A toothed belt drives the elbow of a robot arm from a motor lower in the upper arm. I need the cover over it. Origin: the elbow axis, on the cast rim's face; z up, mm.

The rim's outer edge: 77 radius over the top, one side nearly straight at x 76, the other at x -72 near z -63, then in round (-73, -165) at a 50 radius to x -23. At z -203 a shoulder of the casting stands up from the rim's plane.

M4 threads, 9 deep: (0, 70), (±67, 20), (-65, -61), (70, -63), (-26, -132), (69, -133), (-16, -191), (69, -191).

Pulleys up to 39 across turn at (0, 0) and (22, -181); they reach 13 above the rim. A gasket takes 0.8.

It must keep out fingers and chips, and come off for belt changes. 100 a year, no mould.

The pulleys set the height. They reach 13 mm above the rim, so the inside is 15 mm deep and the outer face, with a 3 mm wall, is 18 mm up.

At 100 a year without a mould, the cover is printed in PA12 powder and painted. It follows the rim's outline half a millimetre inside the edge.

From a short upright edge, a broad bevel of about 45° leads to the flat face, whose edges are rounded by 4 mm. Nothing catches on it as the arm swings. The bevel takes room only near the rim, where neither pulley nor belt runs.

Nine bosses of 11.5 mm carry the screws, all of them in the bevel. The seats are 3.2 mm thick; with the gasket, an M4 x 12 has 8 mm in the thread. The screws must have button heads (ISO 7380), 2.2 mm high, which lie below the bevel. Cap heads, 4 mm high, would stand up to 1.9 mm out of it on the side toward the rim's edge, and could catch.

At the foot the cover ends 0.6 mm from the casting's shoulder, a gap too narrow for a finger or a coarse chip.

CAD program (build123d, mm):

```python
"""Belt cover. The origin lies 448 below the elbow axis and 100 behind the rim's face, which is at y = -100; the cover faces -y, and z is up."""

import math
from collections import namedtuple
from functools import cache
from build123d import *

UPPER_ARM = 448
PITCH = {3: 0.5, 4: 0.7, 5: 0.8, 6: 1.0, 8: 1.25, 10: 1.5, 12: 1.75}
CLEARANCE = {3: 3.4, 4: 4.5, 5: 5.5, 6: 6.6, 8: 9, 10: 11, 12: 13.5}
LEAD_IN = 0.5
SUBTRACT, INTERSECT = Mode.SUBTRACT, Mode.INTERSECT
AXES = {"X": Vector(1, 0, 0), "Y": Vector(0, 1, 0), "Z": Vector(0, 0, 1)}


def tangents(circles, closed=True):
    """The straights (start, end, heading) between circles (u, v, r); r is positive where the outline turns left."""
    runs = []
    for (u0, v0, r0), (u1, v1, r1) in zip(circles, [*circles[1:], *circles[:closed]]):
        heading = math.atan2(v1 - v0, u1 - u0) - math.asin((r1 - r0) / math.hypot(u1 - u0, v1 - v0))
        right = Vector(math.sin(heading), -math.cos(heading))
        runs.append((Vector(u0, v0) + right * r0, Vector(u1, v1) + right * r1, heading))
    return runs


def chain(circles, inset=0, closed=True):
    """Lines and arcs round the circles, moved to the left by inset."""
    runs, edges = tangents([(u, v, r - inset) for u, v, r in circles], closed), []
    for k, (start, end, heading) in enumerate(runs):
        edges.append(Edge.make_line(start, end))
        onward = runs[(k + 1) % len(runs)][0]
        if (closed or k < len(runs) - 1) and (onward - end).length > 1e-6:
            edges.append(Edge.make_tangent_arc(end, (math.cos(heading), math.sin(heading)), onward))
    return edges


def outline(circles, inset=0):
    return Face(Wire(chain(circles, inset)))


def corners(points, closed=True):
    """The circles that round a polyline's corners (u, v) or (u, v, radius)."""
    circles = []
    for k, (u, v, *radius) in enumerate(points):
        if not any(radius) or not closed and k in (0, len(points) - 1):
            circles.append((u, v, 0))
            continue
        here = Vector(u, v)
        back, on = ((Vector(*points[i % len(points)][:2]) - here).normalized() for i in (k - 1, k + 1))
        middle = here + (back + on).normalized() * (radius[0] / math.sin(math.radians(back.get_angle(on)) / 2))
        circles.append((middle.X, middle.Y, math.copysign(radius[0], on.cross(back).Z)))
    return circles


def polygon(points):
    return outline(corners(points))


def oblong(u0, u1, v0, v1, radius=0):
    return polygon([(u0, v0, radius), (u1, v0, radius), (u1, v1, radius), (u0, v1, radius)])


def discs(points, d):
    return Sketch([Face(Wire.make_circle(d / 2, Plane((u, v, 0)))) for u, v in points])


def slots(ends, d):
    return Sketch([outline([(*a, d / 2), (*b, d / 2)]) for a, b in ends])


def across(axis, level):
    """The sketch plane square to an axis: (y, z) for X, (x, z) for Y, (x, y) for Z."""
    return {"X": Plane.YZ.offset(level), "Y": Plane.XZ.offset(-level), "Z": Plane.XY.offset(level)}[axis]


def prism(sketch, axis, start, end, mode=Mode.ADD):
    extrude(across(axis, min(start, end)) * sketch, abs(end - start), dir=AXES[axis], mode=mode)


def tapered(circles, axis, steps, mode=Mode.ADD):
    """A body through the outline at each (level, inset)."""
    loft([across(axis, level) * outline(circles, inset) for level, inset in steps], ruled=True, mode=mode)


def turned(profile, axis="Z", mode=Mode.ADD):
    """A revolve of the points (radius, level)."""
    plane = {"X": Plane(Vector(), (0, 1, 0), (0, 0, -1)), "Y": Plane.XY, "Z": Plane.XZ}[axis]
    revolve(plane * polygon(profile), Axis(Vector(), AXES[axis]), mode=mode)


Cut = namedtuple("Cut", "kind way level points size depth")


def outward(way):
    return AXES[way[1]] * (1 if way[0] == "+" else -1)


def facing(way, level=0, at=(0, 0)):
    """The place on a face that looks that way, with z out of the face."""
    return Plane(across(way[1], level).from_local_coords(at), (0, 1, 0) if way[1] == "X" else (1, 0, 0), outward(way)).location


def seats(feature, lift=0):
    """The places of the screws or pins of a feature, lift above its face."""
    return [facing(feature.way, feature.level, at) * Pos(0, 0, lift) for at in feature.points]


def hole_profile(kind, size, depth):
    r = size / 2
    if kind == "tap":
        core, drilled = r - PITCH[size] / 2, depth + 3 * PITCH[size]
        return [(r, 0), (r, -depth), (core, -depth), (core, -drilled)]
    if kind == "sink":
        head, r = 1.12 * size + 0.1, CLEARANCE[size] / 2
        return [(head, 0), (r, r - head), (r, -depth)]
    if kind == "bore":
        return [(r + LEAD_IN, 0), (r, -LEAD_IN), (r, -depth)]
    return [(r, 0), (r, -depth)]


@cache
def hole_tool(kind, size, depth):
    profile = hole_profile(kind, size, depth)
    with BuildPart() as tool:
        turned([(0, 0), *profile, (0, profile[-1][1])])
    return tool.part


def cut(*features):
    """Takes the machined features out of the piece that is being built."""
    for f in features:
        if f.kind in ("pocket", "step"):
            prism(oblong(*f.size), f.way[1], f.level, f.level - f.depth * sum(outward(f.way)), SUBTRACT)
        elif f.kind == "slot":
            prism(slots([f.points], f.size), f.way[1], f.level, f.level - f.depth * sum(outward(f.way)), SUBTRACT)
        else:
            add([place * hole_tool(f.kind, f.size, f.depth) for place in seats(f)], mode=SUBTRACT)


GASKET_GAP = 0.8
COVER_WALL = 3


def screw_seats(points, way, rim, seat, size, height=25):
    """Counterbored screw holes in a cover whose rim lies at that level."""
    out = sum(outward(way))
    return (Cut("spot", way, rim + out * (seat + height), points, 2 * size + 0.2, height), Cut("drill", way, rim + out * seat, points, CLEARANCE[size], seat))


J3 = (0, UPPER_ARM)
FORK_Z = 245
FORK_OUT = 100
UPPER_COVER_OUT = 118
FORK = [(51, 200, 25), (*J3, 77), (5, 385, 77), (-73, 283, -50), (2, 200, 25)]
UPPER_COVER_SCREWS = [(0, 518), (-67, 468), (67, 468), (-65, 387), (70, 385), (-26, 316), (69, 315), (-16, 257), (69, 257)]


def fork_cover(way, low, out, screws):
    """A flat cover with a broad bevel on one cheek of the upper arm."""
    side = sum(outward(way))
    rim, face, bevel = side * (FORK_OUT + GASKET_GAP), side * out, out - FORK_OUT - 1.5
    with BuildPart() as room:
        tapered(FORK, "Y", [(rim - side, 5), (rim + side, 5), (face - side * COVER_WALL, bevel + 1.5)])
        prism(oblong(-100, 100, low + 2, 560), "Y", 0, face, INTERSECT)
        prism(discs(screws, 11.5), "Y", 0, face, SUBTRACT)
    with BuildPart() as cover:
        tapered(FORK, "Y", [(rim, 0.5), (rim + side * 1.5, 0.5), (face, bevel)])
        fillet(cover.faces().sort_by(Axis(Vector(), outward(way)))[-1].edges(), 4)
        prism(oblong(-100, 100, low + 0.6, 560), "Y", 0, face, INTERSECT)
        add(room.part, mode=SUBTRACT)
        cut(*screw_seats(screws, way, rim, 3.2, 4))
    return cover.part


@cache
def make_belt_cover():
    return fork_cover("-Y", FORK_Z, UPPER_COVER_OUT, UPPER_COVER_SCREWS)


result = make_belt_cover()
```
